One cylinder closes both holding arms of a felling head. Its rod end is anchored to a frame post by a pair of these lugs, one above and one below the rod's eye.

- The post is solid, 60 mm wide and 80 mm deep, with corners of 10 mm radius.
- The pin is 25 mm and upright. It stands 64 mm in front of the post's front face, in line with the post's outer side.
- The eye is 25 mm wide and 48 mm across.
- The cylinder pushes the pin outwards, square to the post's outer side, with up to 77.9 kN on the pair.
- It pushes at every grip, and the joint to the post must not peel open.

120 lugs a year.

The push tries to bend the lug outwards off the post: 77.9 kN x 64 mm = 5.0 kN m on the pair. A lug that only butted against the front face would put all of that on one short weld. So this one also reaches round the post's outer corner and laps the flat of the side for 38 mm, which gives the weld two faces at right angles.

It is laser-cut from 15 mm S355, with a cut-out that follows the post and its rounded corner. At the post's front face the lug is 66 mm wide, and two of them give 2 x 15 x 66² / 6 = 21,800 mm³. That makes 229 MPa at the peak push.

Round the pin the outline has a 24 mm radius, like the eye. The hole is reamed to 25 mm in a jig.

CAD program (build123d, mm):

```python
"""Anchor lug. The origin is on the pin's axis, at the lug's lower face; x runs back to the post, and y inwards from the post's outer side."""

import math
from typing import NamedTuple
from build123d import *

REAMING_STOCK = 0.4  # on the diameter
COARSE = {6: 1, 8: 1.25, 10: 1.5, 12: 1.75, 16: 2, 20: 2.5}
EYE_R = 24
RAM_PIN = 25
LUG_T = 15
POST_X = 150
POST_Y = 172
BOX_W = 60
BOX_D = 80
BOX_R = 10
POST_FRONT = POST_Y - BOX_D / 2
ARM_RAM_AT = (180, 68)
HIGH = (Align.CENTER, Align.CENTER, Align.MAX)
DOWN = (0, 0, -1)


def polar(r, angle, about=(0, 0)):
    return about[0] + r * math.cos(math.radians(angle)), about[1] + r * math.sin(math.radians(angle))


def heading(a, b):
    return math.degrees(math.atan2(b[1] - a[1], b[0] - a[0]))


def belt(*circles):
    """The outline that runs anticlockwise over circles (x, y, r), tangent to each; a negative r is a hollow."""
    pairs = list(zip(circles, circles[1:] + circles[:1]))
    normals = [heading(a, b) - math.degrees(math.acos((a[2] - b[2]) / math.dist(a[:2], b[:2]))) for a, b in pairs]
    with BuildSketch() as sketch:
        with BuildLine():
            for (a, b), before, after in zip(pairs, normals[-1:] + normals, normals):
                turn = (after - before) % 360 - 360 * (a[2] < 0)
                if a[2]:
                    ThreePointArc(*(polar(a[2], before + k * turn / 2, a) for k in range(3)))
                Line(polar(a[2], after, a), polar(b[2], after, b))
        make_face()
    return sketch.face()


class Bore(NamedTuple):
    """A machined hole from a point on a face. kind: plain, tap, ream or sink; a blind tapped hole is drilled three pitches deeper.
    In a valve's cavity also flat (a counterbore), land (reamed so deep, and drilled 1 deeper) and cone (a 60 degree lead-in that is d wide at that depth)."""
    at: tuple
    along: tuple
    d: float
    depth: float
    kind: str = "plain"
    blind: bool = False
    pitch: float = 0

    @property
    def lead(self):
        return self.pitch or COARSE[self.d]

    @property
    def core(self):
        return round((self.d - self.lead) * 20) / 20


def clearance(m):
    return {8: 9, 10: 11, 12: 13.5}[m]


def cut(bores):
    """Takes the holes out of the part that is being built."""
    for b in bores:
        with Locations(Plane(origin=b.at, z_dir=-Vector(b.along))):
            d, depth = (clearance(b.d) if b.kind == "sink" else b.d), b.depth
            Cylinder(d / 2, depth, align=HIGH, mode=Mode.SUBTRACT)
            if b.kind == "sink":  # for ISO 10642
                Cone(d / 2, 1.12 * b.d, 1.12 * b.d - d / 2, align=HIGH, mode=Mode.SUBTRACT)
            if b.kind == "tap" and b.blind:
                d, depth = b.core, depth + 3 * b.lead
                Cylinder(d / 2, depth, align=HIGH, mode=Mode.SUBTRACT)
            if b.kind == "land":
                d, depth = d - REAMING_STOCK, depth + 1
                Cylinder(d / 2, depth, align=HIGH, mode=Mode.SUBTRACT)
            with Locations((0, 0, -depth)):
                if b.kind == "cone":
                    Cone(d / 2 - 2, d / 2, 2 / math.tan(math.radians(30)), align=HIGH, mode=Mode.SUBTRACT)
                if b.blind:
                    Cone(0, d / 2, 0.3 * d, align=HIGH, mode=Mode.SUBTRACT)


def through(points, d, t, kind="plain", along=DOWN):
    """Holes through a plate that lies on z = 0."""
    return [Bore((x, y, t if along == DOWN else 0), along, d, t, kind) for x, y in points]


LUG_BORES = through([(0, 0)], RAM_PIN, LUG_T, "ream")

face, flank = POST_FRONT - ARM_RAM_AT[1], ARM_RAM_AT[0] - POST_X - BOX_W / 2
with BuildPart() as part:
    with BuildSketch():
        add(belt((0, 0, EYE_R), (face + 44, flank - 14, 4), (face + 48, flank + 2, 0), (face + 2, flank + BOX_W - 14, 0)))
        with Locations((face + BOX_D / 2, flank + BOX_W / 2)):
            RectangleRounded(BOX_D, BOX_W, BOX_R, mode=Mode.SUBTRACT)
    extrude(amount=LUG_T)
    cut(LUG_BORES)

result = part.part
```
